Two wrist joints of a light robot arm each need a rotating output, driven by planets and carrying the next housing. Datum: the joint's axis.
- Planets: acetal, 14 teeth, module 1, 20°, shift +0.4, tip radius 8.3, orbit 13.5 mm, ending at z = 19. The output needs 42 internal teeth.
- Fixed ring behind ends at z = 8.6; chamber Ø53.
- The planet carrier's front cheek, Ø36, turns at z 19.3 to 23.3; its 8 × 16 × 5 bearing sits at z 23.7 to 28.7.
- Output bearings 40 × 52 × 7 at z 27–34 and 40.5–47.5.
- Next housing: a Ø40.4 socket with its floor at z = 57. M4 screws at (±5, ±13.5); Ø6 × 12 dowels, half in each piece, at (12.5, 7.5) and (−13, −6.5).
- Magnet strip 4 × 1 half round it at z = 22.5.
- 4.3 N m rated, 7.7 peak; twenty a year.

At 4.3 N m each planet pushes with 4.3 / (3 × 0.021) = 68 N, which nylon teeth bear. Sintering forms internal teeth against a web, where no broach could pass, so ring and hub are one PA12 piece with no joint to slip.

The toothed end is Ø50 from z = 9.4, with 2.95 mm of wall outside the roots and a groove for the magnet strip. A Ø43.6 step touches only the inner ring of the rear bearing. The hub then runs through both bearings to z = 57. It is turned to Ø40.08 after sintering, since the raw surface would not hold a press fit.

A web carries the seat for the carrier's bearing. In the hub's end, M4 inserts 8 mm long take the screws. Two dowels in reamed holes carry the torque: at the peak 7.7 / (2 × 0.0145) = 266 N each, or 7.4 MPa on the nylon. A Ø18.4 bore lightens the hub.

CAD program (build123d, mm):

```python
"""Fast output ring."""

import functools
import math
from collections import namedtuple
from build123d import *

OFFSET = 91.5  # between the origins of two housings that are screwed together
PRESS, PIN_PRESS = 0.08, 0.04  # these seats are milled, turned or reamed after printing
PUSH = 0.2
LEAD_IN = 0.6
METAL_SEAT = 0.01
INSERT_M4 = (4, 8, 5.6)
NOSE = 47.5
PORT_FACE = 42.5
BEARING = (40, 52, 7)
BEARING_BACK = 27
INNER_SHOULDER = 43.6
HOME_Z = 22.5
HOME_STRIP = (4, 1)
PORT_DEPTH = 8
HUB_BORE = 18.4
Output = namedtuple("Output", "bearing end")  # the front bearing's face, and the hub's end
PORT_OUTPUT = Output(NOSE, OFFSET - PORT_FACE + PORT_DEPTH)
BOLT_AT = (5, 13.5)
DOWEL, DOWELS = (6, 12), [(12.5, 7.5), (-13, 6.5), (-13, -6.5), (12.5, -7.5)]  # in reamed holes they carry the torque without play, and fit one way only
TWO_DOWELS = DOWELS[::2]
PRESSURE_ANGLE = 20
PLANETS = 3
ORBIT = 13.5
SINTERED_THIN = 0.2
Gears = namedtuple("Gears", "kind module planet fixed shift sun_tip planet_tip fixed_tip output_tip ring_thin room sleeve efficiency")
FAST = Gears("Fast", 1, 14, 39, 0.4, 7.1, 8.3, 20.15, 20.1, SINTERED_THIN, 18, 7, 0.55)
CARRIER_BEARING = (8, 16, 5)
OUTPUT_D, OUTPUT_BACK, TEETH_END, OUTPUT_WEB, OUTPUT_FRONT, OUTPUT_BORE = 50, 9.4, 19.8, 23.7, 26.2, (13.6, 31)  # bore: diameter, end
STRIP_SEAT = OUTPUT_D - HOME_STRIP[1]
UP = (Align.CENTER, Align.CENTER, Align.MIN)
CUT = Mode.SUBTRACT


def turned(*profile, mode=Mode.ADD):
    """A profile of (radius, z) revolved about z."""
    with BuildSketch(Plane.XZ) as section:
        Polygon(*profile, align=None)
    revolve(section.sketch, axis=Axis.Z, mode=mode)


def prism(outline, start, end, plane=Plane.XY, mode=Mode.ADD, taper=0):
    way = plane.z_dir * math.copysign(1, end - start)
    extrude(plane.offset(start) * outline, amount=abs(end - start), dir=way, taper=taper, mode=mode)


def rounds(d, start, end, spots=((0, 0),), plane=Plane.XY, mode=Mode.ADD):
    with Locations(*[plane.offset(min(start, end)).location * Pos(*spot) for spot in spots]):
        Cylinder(d / 2, abs(end - start), align=UP, mode=mode)


def holes(d, start, end, spots=((0, 0),), plane=Plane.XY):
    rounds(d, start, end, spots, plane, CUT)


def insert_holes(insert, mouth, way, spots=((0, 0),), plane=Plane.XY, beyond=2.5):
    """The seat of a heat-set insert, with room for the screw's tip behind it."""
    thread, length, hole = insert
    holes(hole, mouth, mouth + way * length, spots, plane)
    holes(thread + 0.3, mouth, mouth + way * (length + beyond), spots, plane)


def corners(x, y):
    return [(x, y), (-x, y), (-x, -y), (x, -y)]


def involute(angle):
    return math.tan(angle) - angle


@functools.cache
def gear_outline(module, teeth, shift, thin, inner, outer, angle=PRESSURE_ANGLE):
    """Involute teeth between two radii, one of them on +x."""
    pitch, angle = module * teeth / 2, math.radians(angle)
    base, thickness = pitch * math.cos(angle), module * (math.pi / 2 + 2 * shift * math.tan(angle)) - thin
    half = lambda r: thickness / 2 / pitch + involute(angle) - involute(math.acos(min(base / r, 1)))
    at = lambda r, a: (r * math.cos(a), r * math.sin(a))
    foot, step = max(inner, base), 2 * math.pi / teeth
    flank = (foot, (foot + outer) / 2, outer)
    with BuildSketch() as outline:
        with BuildLine():
            for a in (k * step for k in range(teeth)):
                for side in (-1, 1):
                    ThreePointArc(*[at(r, a + side * half(r)) for r in flank])
                    if foot > inner:
                        Line(at(inner, a + side * half(foot)), at(foot, a + side * half(foot)))
                Line(at(outer, a - half(outer)), at(outer, a + half(outer)))
                Line(at(inner, a + half(foot)), at(inner, a + step - half(foot)))
        make_face()
    return outline.sketch


def mesh_shift(gears, teeth):
    """The profile shift that a mesh needs at the planets' orbit; teeth: the two wheels' sum, or with a ring their difference."""
    angle = math.radians(PRESSURE_ANGLE)
    working = math.acos(gears.module * teeth / 2 * math.cos(angle) / ORBIT)
    return (involute(working) - involute(angle)) * teeth / 2 / math.tan(angle)


def ring_room(gears, output=False):
    """The room inside the fixed or the output ring, with a gap on +x."""
    teeth, tip = (gears.fixed + PLANETS, gears.output_tip) if output else (gears.fixed, gears.fixed_tip)
    shift, root = mesh_shift(gears, teeth - gears.planet) + gears.shift, ORBIT + gears.planet_tip + gears.module / 4
    return gear_outline(gears.module, teeth, shift, -gears.ring_thin, tip, root)


BOLTS = corners(*BOLT_AT)


def output_rim():
    """The outside of an output ring from back to front, with the groove of the home strip."""
    r, floor, half = OUTPUT_D / 2, STRIP_SEAT / 2, (HOME_STRIP[0] + PUSH) / 2
    return [(r, OUTPUT_BACK), (r, HOME_Z - half), (floor, HOME_Z - half), (floor, HOME_Z + half), (r, HOME_Z + half), (r, OUTPUT_FRONT - 0.4), (r - 0.4, OUTPUT_FRONT)]


def hub(rim, cavity, press, output, dowels, dowel_press):
    """Runs through both output bearings and into what it carries; rim: its outside behind them."""
    r, bore, end, (neck, neck_end) = (BEARING[0] + press) / 2, HUB_BORE / 2, output.end, OUTPUT_BORE
    seat, top = (CARRIER_BEARING[1] + METAL_SEAT) / 2, OUTPUT_WEB + CARRIER_BEARING[2]
    turned((cavity / 2, rim[0][1]), *rim, (INNER_SHOULDER / 2, OUTPUT_FRONT), (INNER_SHOULDER / 2, BEARING_BACK), (r, BEARING_BACK), (r, end - LEAD_IN), (r - LEAD_IN, end),
           (bore + LEAD_IN, end), (bore, end - LEAD_IN), (bore, neck_end), (neck / 2, neck_end), (neck / 2, top),
           (seat, top), (seat, OUTPUT_WEB + 0.4), (seat + 0.4, OUTPUT_WEB), (cavity / 2, OUTPUT_WEB))
    holes(DOWEL[0] - dowel_press, end - DOWEL[1] / 2, end, dowels)


output = PORT_OUTPUT

with BuildPart() as ring:
    hub(output_rim(), 2 * FAST.output_tip - 1, PRESS, output, TWO_DOWELS, PIN_PRESS)
    prism(ring_room(FAST, True), OUTPUT_BACK, TEETH_END, mode=CUT)
    insert_holes(INSERT_M4, output.end, -1, BOLTS, beyond=3)

result = ring.part
```
